Between the two side hangers of a heavy-lift drone, this crosspiece carries the eye from which the tether and a slung load of 85 kg (834 N) hang. In the airframe's frame (x forward, y left, z up) the hangers' inner faces lean 13 degrees inward toward the top, stand 523 mm apart at z 430, and take three M5 bolts each at x -26, 24 and 74, about 26 mm up their slope; the eye's M10 shank passes at (10, 0) with a loose plate under its nut, a 20 mm cable coupling sits at (64, -116), and power leads for both sides must get through near (24, ±210). It may fill x -60 to 110 and z 380 to 480, works in rain, and 2,000 are made a year.

One load in the middle of a 523 mm span wants depth without weight. A channel bent from 4 mm 5052-H32 sheet gives that with a laser and a press brake, and needs no tool of its own.

The web is 140 mm wide. Two flanges, 34 mm deep overall, are bent down along it, and a tab at each end is bent up to lie on the leaning hanger with its three bolts. No joint needs welding.

Taken as simply supported, the middle sees 834 x 0.523 / 4 = 109 N m. With the eye's hole cut out, the section modulus is about 2,480 mm³, so the flanges' lower edges would see 44 MPa if they shared the load equally. The eye sits 14 mm behind the channel's middle, so the rear flange takes 82/136 of the load, or 60%, and sees 44 x 1.21 = 53 MPa, against about 190 at yield. That leaves room for a jerk on the sling.

Six round openings, 70 and 56 mm across, lighten the web and let the leads through. At the 70 mm pair the bending is smaller, and the stress stays under 50 MPa, in the rear flange too. The holes are 10.5 mm for the eye and 20.5 mm for the coupling.

The part in CadQuery (millimetres):

```python
"""Load beam. Channel between the hangers; the tether and a slung load hang from its eye."""

import math
import cadquery as cq

BOTH = (1, -1)


def polar(r, angle):
    return r * math.cos(math.radians(angle)), r * math.sin(math.radians(angle))


def tan(angle):
    return math.tan(math.radians(angle))


LEG_SPLAY = 13
SKID_Y = 377
SKID_Z = 20
GEAR = {side: cq.Plane(origin=(0, side * SKID_Y, SKID_Z), xDir=(1, 0, 0), normal=(0, -polar(1, LEG_SPLAY)[0], -side * polar(1, LEG_SPLAY)[1])) for side in BOTH}
BEAM_T = 16
CAGE_X = 24
HANGER_T = 4.5
LOAD_BEAM_Z, LOAD_BEAM_T, LOAD_BEAM_W, LOAD_BEAM_FLANGE, LOAD_BEAM_TAB, LOAD_BOLT_V, LOAD_BOLT_X, EYE_X = 430, 4, 124, 34, 42, 452, (-50, 0, 50), 10

HANGER_BACK = -BEAM_T - HANGER_T


def load_beam_section(t):
    """The load beam seen from the front: a web and two tabs that lie on the hangers."""
    foot = SKID_Y - (LOAD_BEAM_Z - SKID_Z) * tan(LEG_SPLAY) + HANGER_BACK / polar(1, LEG_SPLAY)[0]
    rise_z, lean = polar(LOAD_BEAM_TAB, LEG_SPLAY)
    across, drop = polar(t, LEG_SPLAY)
    right = [
        (foot, LOAD_BEAM_Z),
        (foot - lean, LOAD_BEAM_Z + rise_z),
        (foot - lean - across, LOAD_BEAM_Z + rise_z - drop),
        (foot - t * tan((90 + LEG_SPLAY) / 2), LOAD_BEAM_Z + t),
    ]
    return right + [(-y, z) for y, z in reversed(right)]


COUPLING_AT = (CAGE_X + 40, -116)
LOAD_BEAM_CUTS = [(10.5, EYE_X, 0), (20.5, *COUPLING_AT)] + [(d, CAGE_X, side * y) for d, y in ((70, 75), (56, 150), (56, 216)) for side in BOTH]
LOAD_BEAM_FLANGE_L = 498

t, half, top = LOAD_BEAM_T, LOAD_BEAM_W / 2, LOAD_BEAM_Z + LOAD_BEAM_T

# web and tabs, bent with an inner radius of t
web = (
    cq.Workplane("YZ", origin=(CAGE_X - half + t, 0, 0))
    .polyline(load_beam_section(t))
    .close()
    .extrude(2 * (half - t))
)
web = web.edges("|X").edges("<<Z[-2]").fillet(t)
web = web.edges("|X").edges("<Z").fillet(2 * t)

# channel with its flanges down
channel = (
    cq.Workplane("XY", origin=(CAGE_X, 0, top - LOAD_BEAM_FLANGE))
    .box(LOAD_BEAM_W + 4 * t, LOAD_BEAM_FLANGE_L, LOAD_BEAM_FLANGE, centered=(True, True, False))
    .edges("|Y and >Z")
    .fillet(2 * t)
)
inside = (
    cq.Workplane("XY", origin=(CAGE_X, 0, top - LOAD_BEAM_FLANGE - t))
    .box(LOAD_BEAM_W + 2 * t, LOAD_BEAM_FLANGE_L + 2 * t, LOAD_BEAM_FLANGE, centered=(True, True, False))
    .edges("|Y and >Z")
    .fillet(t)
)
beam = web.union(channel.cut(inside))

for d, x, y in LOAD_BEAM_CUTS:
    beam = beam.cut(cq.Workplane("XY", origin=(x, y, LOAD_BEAM_Z)).circle(d / 2).extrude(t))

# bolt holes through the tabs
for side in BOTH:
    bolts = (
        cq.Workplane(GEAR[side])
        .workplane(offset=-side * (HANGER_BACK + t))
        .pushPoints([(CAGE_X + x, LOAD_BOLT_V) for x in LOAD_BOLT_X])
        .circle(5.5 / 2)
        .extrude(side * 3 * t)
    )
    beam = beam.cut(bolts)

result = beam
```
